If steering control fails, a truck's wheel unit must be halted before its cables are torn. Two fixed stops do this, one at each end of the swing. Origin: the steering axis, x to the right, y forward, on top of the fixed mounting plate.

- A 26 mm pin circles at radius 120 mm, standing 24 mm above the plate. Straight ahead, it is at the rear.
- It must be stopped 1° to 4° beyond 90° of swing.
- The plate has a 270 mm opening round the axis.
- M10 threads in the plate: (±185,33) and (±240,33).
- Bearing screw heads, 16 mm wide, at (±143,59).
- A motor turns inside radius 85 mm.
- Steering torque: 570 N m.
- Indoors. 120 a year.

At radius 120 mm, 570 N m becomes 4.75 kN on the stop. The pin is over the plate's opening, so the stop has to reach inward past its last screw.

I use a flat bar shape, laser-cut from 20 mm S235, 30 mm wide and 149 mm long. It reaches in to x 108, past the pin's centre, but its nearest corner is 110 mm from the axis and so 25 mm clear of the motor. Its contact edge lies at y 18, and the pin touches it 2.4° past the range.

The worst section is at the inner screw, 65 mm from the pin: 309 N m on a 30 mm width less an 11 mm hole gives 108 MPa. A wider bar would be stronger, but this one already passes the bearing screw heads with 3 mm to spare.

The shape is symmetrical about its length, so the same block turned round serves the other end.

CAD program (build123d, mm):

```python
"""Stop block for the right-hand end. Here y = 0 is the block's middle line, which lies at y 33 on the plate."""

from functools import cache
from math import acos, sin, tan
from build123d import *

CLEAR = {3: 3.4, 4: 4.5, 5: 5.5, 6: 6.6, 8: 9, 10: 11, 12: 13.5, 16: 17.5, 22: 22.5}  # 22.5: IEC 60947-5-1
INNER_CIRCLE = 240
STOP_BLOCK_T = 20
STOP_BLOCK_X = [185, 240]
CUT = Mode.SUBTRACT


def outline(*corners):
    """A flat face through the corners; a third number is the radius of that corner."""
    spots, runs = [Vector(c[0], c[1]) for c in corners], []
    for k, (corner, p) in enumerate(zip(corners, spots)):
        if len(corner) == 2:
            runs.append([p])
            continue
        a, b = (spots[k - 1] - p).normalized(), (spots[(k + 1) % len(spots)] - p).normalized()
        r, half = corner[2], acos(a.dot(b)) / 2
        runs.append([p + a * (r / tan(half)), p + (a + b).normalized() * (r / sin(half) - r), p + b * (r / tan(half))])
    edges = []
    for run, following in zip(runs, runs[1:] + runs[:1]):
        if len(run) == 3:
            edges.append(Edge.make_three_point_arc(*run))
        edges.append(Edge.make_line(run[-1], following[0]))
    face = Face(Wire(edges))
    return face if face.normal_at().Z > 0 else -face


def oblong(us, vs, r=0):
    """A rectangle between two pairs of coordinates."""
    return outline(*[(us[i], vs[j], r)[: 3 if r else 2] for i, j in ((0, 0), (1, 0), (1, 1), (0, 1))])


def holes(d, places):
    """Round holes in the open sketch."""
    with Locations(*places):
        Circle(d / 2, mode=CUT)


@cache
def make_stop_block():
    with BuildPart() as p:
        with BuildSketch():
            add(oblong((INNER_CIRCLE / 2 - 12, STOP_BLOCK_X[1] + 17), (-15, 15), 4))
            holes(CLEAR[10], [(x, 0) for x in STOP_BLOCK_X])
        extrude(amount=STOP_BLOCK_T)
    return p.part


result = make_stop_block()
```
